A sweeper's brush deck hangs by two of these from the pin of a vertical actuator, yet must be free to ride up by 34 mm when it meets an obstacle. Take the pin's centre with the deck at rest as datum. The pin wears a steel sleeve 10 mm in diameter and 12 mm long at each lug; as the deck swings, the sleeve wanders 17 mm forward and 14 mm aft in the lug. The deck's steel roof lies 54.6 mm below the datum and rises aft at 28°. A shelf sits 34 mm above, and the deck can rise 15 mm toward it. At worst the actuator pulls with 400 N on the pair. We need 1,000 a year.

A round hole would tie the deck to the pin, so the lug is a frame with a large window. The top edge of the window rests on the sleeve; below it the window is open for 42 to 68 mm, which lets the deck ride up. It is 49 mm wide, since the sleeve needs 17 + 14 + 10 = 41 mm.

The lug is laser-cut from 3 mm S235, with its foot sloped at 28° and welded to the roof. The bar over the window is 7 mm deep. With 200 N in the middle and both ends taken as hinged, it sees 200 × 49 / 4 / 24.5 = 100 MPa, well under the steel's 235. Its top lies 12 mm above the datum and its corners are cut off at 45°, so it clears the shelf when the deck tilts up.

The model, in build123d:

```python
"""Lift lug. The deck hangs by the top of this window on the actuator's pin, and is free to ride up.

The lug lies flat here, with x aft and y up; the pin's centre is at (LIFT_X, LIFT_PIN_Z), not at the origin.
"""

import math
from build123d import *

PLATE = 3
SHEET = 2
ROLLER = (12, 80)
HOOD_R = 82
HOOD_RISE = 28
LIFT_X = 20
LIFT_PIN_Z = 234
LIFT_SLEEVE = (10, 12)


def tan(degrees):
    return math.tan(math.radians(degrees))


def polar(radius, degrees, centre=(0, 0)):
    return centre[0] + radius * math.cos(math.radians(degrees)), centre[1] + radius * math.sin(math.radians(degrees))


def outline(points, radius=0):
    with BuildSketch() as sketch:
        Polygon(*(points if Face(Wire.make_polygon(points)).normal_at().Z > 0 else points[::-1]), align=None)
        if radius:
            fillet(sketch.vertices(), radius)
    return sketch.sketch


def cut(sketch, amount, both=True):
    extrude(sketch, amount, both=both, mode=Mode.SUBTRACT)


HOOD_CROWN = polar(HOOD_R + SHEET, 90 + HOOD_RISE, ROLLER)


def hood_top(x):
    return HOOD_CROWN[1] + (x - HOOD_CROWN[0]) * tan(HOOD_RISE)


x0, x1, ledge = LIFT_X - 31, LIFT_X + 34, LIFT_PIN_Z + LIFT_SLEEVE[0] / 2
with BuildPart() as lug:
    extrude(outline([(x0, hood_top(x0)), (x1, hood_top(x1)), (x1, ledge), (x1 - 7, ledge + 7), (x0 + 7, ledge + 7), (x0, ledge)]), PLATE)
    cut(outline([(x, hood_top(x) + 4) for x in (x0 + 8, x1 - 8)] + [(x1 - 8, ledge), (x0 + 8, ledge)], 3), PLATE)

result = lug.part
```
